- Lifts one corner of a 14.5 g toy quadcopter; turns clockwise seen from above.
- Datum: the motor's top face, on the shaft axis.
- Shaft: plain, 0.8 mm, ending 4.5 above the datum.
- Motor housing: its top is at 0.8, with a 3.8 mm opening round the shaft.
- Next shaft: 31.8 away, with a propeller of the same size.
- Guard posts: 16.8 from the axis. An upper guard ring starts 7.5 above the datum.
- Lift: 3.9 g in hover, of which 8% is lost on the craft's arms; 8 g wanted at 47,000 rpm.
- Motor torque: 0.23 mN m lasting, 0.4 peak.
- Owners replace it by hand, without tools. Indoor use.
- 200,000 a year.

The next shaft settles the diameter: at 30 mm, the tips pass each other with 1.8 mm to spare and clear the posts by the same.

Thin blades are light, and our moulds fill PA6 at 0.5 mm, so it is moulded in that. Two plates suffice, because the twisted blades have no undercut. Each blade is arched to a 13 mm radius and is 4.7 mm wide at its broadest. Its pitch falls from 27° at the root to 14° at the tip, as the blade's speed rises outward. The root thickens to about 0.7 mm.

The hub is 2.8 mm across, so it turns freely in the housing's opening, and 6.9 mm tall, which gives fingers a hold. Its bore is 3.9 mm deep. Three flats, 0.08 mm under the shaft's size, grip without glue. Lift is an estimate until a thrust stand confirms it.

CAD program (FreeCAD, mm):

```python
"""Propeller CW. Z = 0 is the hub's lower end, 0.6 above the motor's top face; MOTOR_TOP and HUB_Z are heights above the soles of the craft's feet."""

import math
import FreeCAD as App
import Part
from FreeCAD import Vector

MOTOR_TOP = 15.5
SHAFT_D, SHAFT_OUT = 0.8, 4.5
HUB_D, HUB_Z, HUB_L, BLADE_Z = 2.8, 16.1, 6.9, 4.4
HUB_BORE_D, HUB_GRIP_D, HUB_BORE_L = 0.84, 0.72, MOTOR_TOP + SHAFT_OUT - HUB_Z  # three flats grip the 0.8 motor shaft, which bottoms in the bore
BLADE = (  # radius, chord, pitch angle, thickness; a nylon plate of 0.5, the least that the mould fills
    (0.6, 2.3, 27, 0.75), (2.5, 3.0, 26, 0.7), (4.5, 3.9, 24, 0.6), (6.5, 4.5, 21, 0.5), (8.5, 4.7, 19, 0.5),
    (10.5, 4.5, 17, 0.5), (12.3, 3.85, 16, 0.5), (13.7, 2.85, 15, 0.5), (14.6, 1.7, 14, 0.5), (15, 0.7, 14, 0.35))
BLADE_CAMBER, BLADE_LAND = 13, 0.22  # radius to which each section is arched, and thickness of its edges


def polar(radius, angle):
    return radius * math.cos(math.radians(angle)), radius * math.sin(math.radians(angle))


def turned_hub():
    """The hub, a solid of revolution about Z with its upper rim rounded."""
    radius = 1.0
    shoulder = Vector(HUB_D / 2, 0, BLADE_Z + 1)
    corner = Vector(HUB_D / 2 - 0.03, 0, HUB_L)
    down = (shoulder - corner).normalize()
    inward = Vector(-1, 0, 0)
    half = down.getAngle(inward) / 2
    start = corner + down * (radius / math.tan(half))
    middle = corner + (down + inward).normalize() * (radius / math.sin(half) - radius)
    end = corner + inward * (radius / math.tan(half))
    side = Part.makePolygon([Vector(0, 0, HUB_L), Vector(0, 0, 0), Vector(HUB_D / 2 - 0.05, 0, 0),
                             Vector(HUB_D / 2, 0, BLADE_Z - 1), shoulder, start])
    section = Part.Wire(side.Edges + [Part.Arc(start, middle, end).toShape(), Part.makeLine(end, Vector(0, 0, HUB_L))])
    return Part.Face(section).revolve(Vector(0, 0, 0), Vector(0, 0, 1), 360)


def camber_line(forward, pitch):
    """Height over the blade's axis of a section's middle line, so far forward of it in plan."""
    cos, sin = polar(1, pitch)
    return forward * sin / cos - forward**2 / (2 * BLADE_CAMBER * cos**3)


def spline(points):
    curve = Part.BSplineCurve()
    curve.interpolate(points)
    return curve.toShape()


def propeller(hand):
    """Two thin, arched and twisted blades on a tall hub; hand 1 turns anticlockwise, seen from above."""
    hub = turned_hub()
    stations = ((1, 0), (0.8, 0.7), (0.3, 1), (-0.55, 0.85), (-1, 0))  # from the leading edge back, with the share of the thickness there
    sections = []
    for radius, chord, pitch, thick in BLADE:
        cos = math.cos(math.radians(pitch))
        upper, lower = ([Vector(radius, hand * along * chord / 2 * cos,
                                BLADE_Z + camber_line(along * chord / 2 * cos, pitch) + side * (BLADE_LAND + share * (thick - BLADE_LAND)) / 2 / cos)
                         for along, share in stations] for side in (1, -1))
        sections.append(Part.Wire([
            spline(upper),
            Part.makeLine(upper[-1], lower[-1]),
            spline(lower[::-1]),
            Part.makeLine(lower[0], upper[0])]))
    blade = Part.makeLoft(sections, True, False, False, 8)
    prop = hub.fuse([blade, blade.rotated(Vector(0, 0, 0), Vector(0, 0, 1), 180)])

    grip_corner = HUB_GRIP_D / 2 / math.cos(math.radians(60))
    triangle = Part.makePolygon([Vector(*polar(grip_corner, angle), 0) for angle in (0, 120, 240, 0)])
    grip = Part.Face(triangle).extrude(Vector(0, 0, HUB_BORE_L))
    bore = Part.makeCylinder(HUB_BORE_D / 2, HUB_BORE_L).common(grip)
    lead_in = Part.makeCone(SHAFT_D / 2 + 0.2, 0.3, 0.5)
    return prop.cut(bore).cut(lead_in)


result = propeller(-1)
Part.show(result)
```
